A helium compressor sprays cooled oil into its suction. Design the coil that cools this oil, standing round the compressor's capsule. Positions are from the capsule's axis (x right, y rear) and the base plate.

- Duty: 1.3 l/min of mineral oil gives off about 1.4 kW, at up to 26 bar. Its pressure loss must be small beside the 12 bar that drive the oil jet.
- A water coil is screwed over it from below and brazed to it: 12.7 mm tube, mean radius 95.9 mm, pitch 14.5 mm, right-handed, nine turns.
- Oil enters at the top and leaves at the bottom, through 9.6 mm sockets whose floors lie at x 30, y −86, z 252.5 and x −15, y −86, z 93.
- Three upright posts, their edges at 81.2 mm radius, are brazed to its inside.
- Below z 84, fittings on the capsule cross this space.
- 400 compressors a year, one coil each.

Heat must pass from oil to water through a brazed seam, so the seam has to close along its whole length. I wind this coil to 86 mm mean radius, 9.9 mm inside the water coil, and to the same 14.5 mm pitch. The tubes' radii add up to 11.1 mm, so each water turn hangs on the flank of an oil turn, about 5 mm higher, and combs press it down to shut the seam. A water turn wound slightly too wide only settles lower.

Soft copper tube of 9.5 × 0.8 mm winds easily, brazes well and conducts well. At 26 bar it bears 2.6 × 7.9 / 1.6 = 13 MPa. A 6.35 mm tube would have (7.9 / 4.75)⁴ = 7.7 times the laminar pressure loss.

Eleven turns make 5.9 m. A whole number brings both ends to the front, and the lowest turn clears the capsule's fittings by 4 mm. The bottom lead is only 15 mm long: it strays 1.3 mm outward, so the water coil can be screwed past it. The top lead is 30 mm.

The part in build123d (millimetres):

```python
"""Oil coil. Its lowest turn starts on the x axis, with the tube's middle at z = 0; the lead runs on from there to y = -15.
In place the coil is turned by -90 degrees about z, which brings both ends to the front, and z = 0 lies 93 above the base plate."""

from build123d import *

UP = (0, 0, 1)
BACK = (0, 1, 0)
CUT = Mode.SUBTRACT
THREE_EIGHTHS = 9.525
TUBE_WALL = 0.8
COIL_PITCH = 14.5
COIL_LEAD = 30
COIL_R = 86
OIL_COIL = dict(tube=THREE_EIGHTHS, radius=COIL_R, start=-90, turns=11, first_lead=15)  # short leads let the next coil be screwed past


def tube_section(plane, d, wall=TUBE_WALL):
    with BuildSketch(plane, mode=Mode.PRIVATE) as section:
        Circle(d / 2)
        Circle(d / 2 - wall, mode=CUT)
    return section.sketch


coil = OIL_COIL

d, r, halves = coil["tube"], coil["radius"], round(2 * coil["turns"])
section = tube_section(Plane((r, 0, 0), x_dir=UP, z_dir=BACK), d)
with BuildPart() as tube:
    with BuildLine(mode=Mode.PRIVATE) as path:
        Helix(COIL_PITCH, COIL_PITCH / 2, r)
    half_turn = sweep(section, path.line, is_frenet=True, mode=Mode.PRIVATE)
    with Locations([Pos(0, 0, k * COIL_PITCH / 2) * Rot(0, 0, 180 * k) for k in range(halves)]):
        add(half_turn, clean=False)
    extrude(section, -coil["first_lead"], clean=False)
    extrude(Pos(0, 0, halves * COIL_PITCH / 2) * Rot(0, 0, 180 * halves) * section, COIL_LEAD, clean=False)

result = tube.part
```
